- Carries a transformer's windings and two terminal boards. Datum: centre of the core leg, z up.
- Core: leg 31.75 x 40 mm (x, y); window 47.6 mm high; outer legs begin at x = ±31.75 mm.
- A PET shield 0.25 mm thick, 46.5 x 47.1 mm (y, z), is glued to the flanges' edges on each side, inside the outer leg.
- Windings: 43.5 mm high with their margins, 13.2 mm thick at the sides, bowing out to about 19 mm at front and rear. The primaries fill the inner half.
- Four thin primary ends leave upward at the front, and two stiff 2.4 mm secondary leads at the rear.
- Boards on top, front and rear: each covers x = ±32.1 mm, y = 28 to 47.6 mm, with 2.4 mm pegs at (±29, 37) and (0, 44). Screwdrivers press on them with 100 N.
- Copper reaches 95 °C; flame-retardant material needed.
- 20,000 a year.

PA6-GF30 V0 stands the heat and is injection moulded, with two side slides forming the winding space.

The bore is 32.15 x 40.7 mm at mid-height and opens at 0.6° both ways, so cavity and core part there. The tube's sides are 1.2 mm thick at that point, and its corners are rounded for the wire.

At 47.1 mm high it has 0.5 mm to spare in the window, and 43.5 mm between its 1.8 mm flanges. They are 62.4 mm wide between the outer legs, 0.55 mm clear a side; the shield takes 0.25 mm of that and leaves 0.3 mm.

The top flange runs to 100 mm front to back, beyond the coil and under both boards, with 2.8 mm peg holes. A 1.2 mm pad stiffens it behind each board. The thin ends are threaded through two closed slots over the primaries. The stiff leads are laid into slots open to the rear edge.

CAD program (CadQuery, mm):

```python
"""Bobbin."""

import cadquery as cq
from math import radians, tan

LEG = 31.75
LAM_T, LAMS = 0.5, 80  # stacked to height within one sheet
STACK = LAMS * LAM_T
BOBBIN_H, FLANGE_T, FLANGE_W = 47.1, 1.8, 62.4
BORE_W, BORE_D, BORE_LEAD_IN, TUBE_T, DRAFT = LEG + 0.4, STACK + 0.7, 0.5, 1.2, 0.6
LOW_FLANGE_D, LOW_FLANGE_R = 92.8, 14
TOP_FLANGE_W, TOP_FLANGE_D, TOP_FLANGE_R, FLANGE_NECK = 64.8, 100, 4, 48
LEAD_SLOT_W, LEAD_SLOT_L, LEAD_SLOT_X, LEAD_SLOT_Y = 3, 7, 11, -27.2  # in front, over the primaries only
OPEN_SLOT_X, OPEN_SLOT_Y = 17, 40.5  # behind, outside the coil and open to the edge, for the stiff secondary
PAD_W, PAD_FROM, PAD_TO, PAD_H = 56, 21.2, 27.6, 1.2  # stiffens the flange behind each terminal board
BULGE = 1.4  # the wire bows out where it leaves the windows
ROOT_R = 0.6
PEG_HOLE = 2.8
PEG_X = 29
PEGS = [(-PEG_X, -37), (0, -44), (PEG_X, -37)]


def coil_outline(build):
    """The plan of the coil at a build over the bobbin's tube."""
    w, d, sag = BORE_W / 2 + TUBE_T + build, BORE_D / 2 + TUBE_T + 0.3 + BULGE * build, 0.3 + 0.2 * build
    return (
        cq.Sketch()
        .arc((-w, d - sag), (0, d), (w, d - sag))
        .segment((w, d - sag), (w, sag - d))
        .arc((w, sag - d), (0, -d), (-w, sag - d))
        .segment((-w, sag - d), (-w, d - sag))
        .assemble()
        .vertices()
        .fillet(TUBE_T + build)
    )


def winding_space():
    """The room between the flanges opens toward the sides, where the mould's slides leave."""
    inner, rise = BOBBIN_H / 2 - FLANGE_T, 2 * LEG * tan(radians(DRAFT))
    return (
        cq.Workplane("XZ")
        .polyline([
            (0, -inner), (2 * LEG, -inner - rise), (2 * LEG, inner + rise),
            (0, inner), (-2 * LEG, inner + rise), (-2 * LEG, -inner - rise),
        ])
        .close()
        .extrude(TOP_FLANGE_D, both=True)
    )


def around_bore(z):
    """Selects the edges centred on the tube or its bore, within z of the middle."""
    x, y = BORE_W / 2 + 2 * TUBE_T, BORE_D / 2 + 2 * TUBE_T
    return cq.selectors.BoxSelector((-x, -y, -z), (x, y, z))


top = BOBBIN_H / 2

low_flange = (
    cq.Workplane("XY", origin=(0, 0, -top))
    .rect(FLANGE_W, LOW_FLANGE_D)
    .extrude(FLANGE_T)
    .edges("|Z")
    .fillet(LOW_FLANGE_R)
)

top_flange = (
    cq.Workplane("XY", origin=(0, 0, top - FLANGE_T))
    .rect(TOP_FLANGE_W, TOP_FLANGE_D)
    .extrude(FLANGE_T)
    .edges("|Z")
    .fillet(TOP_FLANGE_R)
    .pushPoints([(-TOP_FLANGE_W / 2, 0), (TOP_FLANGE_W / 2, 0)])
    .rect(TOP_FLANGE_W - FLANGE_W, FLANGE_NECK)
    .cutBlind(FLANGE_T)
    .pushPoints([(x, side * y) for x, y in PEGS for side in (-1, 1)])
    .circle(PEG_HOLE / 2)
    .cutBlind(FLANGE_T)
)

pad_y = (PAD_FROM + PAD_TO) / 2
pads = (
    cq.Workplane("XY", origin=(0, 0, top))
    .pushPoints([(0, -pad_y), (0, pad_y)])
    .rect(PAD_W, PAD_TO - PAD_FROM)
    .extrude(PAD_H, taper=15)
)

lead_slots = (
    cq.Workplane("XY", origin=(0, 0, top - FLANGE_T))
    .pushPoints([(-LEAD_SLOT_X, LEAD_SLOT_Y), (LEAD_SLOT_X, LEAD_SLOT_Y)])
    .slot2D(LEAD_SLOT_L, LEAD_SLOT_W, 90)
    .extrude(2 * FLANGE_T)
)
open_slots = (
    cq.Workplane("XY", origin=(0, 0, top - FLANGE_T))
    .pushPoints([(-OPEN_SLOT_X, TOP_FLANGE_D / 2), (OPEN_SLOT_X, TOP_FLANGE_D / 2)])
    .slot2D(TOP_FLANGE_D - 2 * OPEN_SLOT_Y + LEAD_SLOT_W, LEAD_SLOT_W, 90)
    .extrude(2 * FLANGE_T)
)

tube = cq.Workplane("XY", origin=(0, 0, -top)).placeSketch(coil_outline(0)).extrude(BOBBIN_H)

# the bore widens from the middle toward both ends
widening = 2 * top * tan(radians(DRAFT))
half_bore = (
    cq.Workplane("XY")
    .rect(BORE_W, BORE_D)
    .workplane(offset=top)
    .rect(BORE_W + widening, BORE_D + widening)
    .loft()
)

bobbin = (
    top_flange.union(pads)
    .cut(lead_slots)
    .cut(open_slots)
    .union(low_flange)
    .cut(winding_space())
    .union(tube)
)
bobbin = bobbin.edges(around_bore(top - 1)).edges("not |Z").fillet(ROOT_R)
bobbin = bobbin.cut(half_bore).cut(half_bore.mirror("XY"))
bobbin = bobbin.faces("<Z").edges(around_bore(top + 1)).chamfer(BORE_LEAD_IN)

result = bobbin
```
